A customer's drive gear is clamped by an M12 x 1 nut on the input shaft of a robot reducer, and this piece gives its hub a square seat. Taking the pinion's end face as zero, the pinion is solid to 25.5 mm diameter; the shaft has a 0.5 mm corner fillet there and a plain seat of 16.03 mm up to 5.3 mm; from 5.8 mm it carries a spline with 15.8 mm tips, over which the piece must be fitted, and the hub seats at 8.3 mm. It turns with the shaft at 1,215 rpm, may not come loose when the gear is off, and is needed 5,000 times a year.

The nut's force passes straight through from hub to pinion, so this is a plain compression ring, 8.3 mm high. C45 is strong enough unhardened, and the ring is turned from bar, reamed and parted off.

The 16 mm bore slides over the 15.8 mm spline tips and then grips the 16.03 mm seat with 0.03 mm of interference, which holds it when the gear is removed. A 0.5 mm chamfer at the bottom clears the shaft's fillet, so the ring sits flat on the pinion.

The outside is 23 mm, within the pinion's solid 25.5 mm. Over the top 2.5 mm the bore opens to 17.5 mm, so the press fit ends where the spline begins. The hub still has about 150 mm² to seat on.

CAD program (FreeCAD, mm):

```python
"""Collar."""

import FreeCAD as App
import Part
from FreeCAD import Vector

EDGE = 0.5  # usual chamfer
DEBURR = 0.3  # light chamfer
COLLAR_D = 23
COLLAR_H = 8.3
COLLAR_BORE = 16
COLLAR_MOUTH_D = 17.5
COLLAR_MOUTH_H = 2.5


def section(*points):
    """Half section of a round piece, from (diameter, height) corners."""
    corners = [Vector(d / 2, 0, z) for d, z in points]
    return Part.Face(Part.makePolygon(corners + corners[:1]))


collar = section((COLLAR_BORE + 2 * EDGE, 0), (COLLAR_D, 0), (COLLAR_D, COLLAR_H - DEBURR), (COLLAR_D - 2 * DEBURR, COLLAR_H), (COLLAR_MOUTH_D, COLLAR_H),
                 (COLLAR_MOUTH_D, COLLAR_H - COLLAR_MOUTH_H), (COLLAR_BORE, COLLAR_H - COLLAR_MOUTH_H), (COLLAR_BORE, EDGE)).revolve(Vector(0, 0, 0), Vector(0, 0, 1), 360)

result = collar
Part.show(result)
```
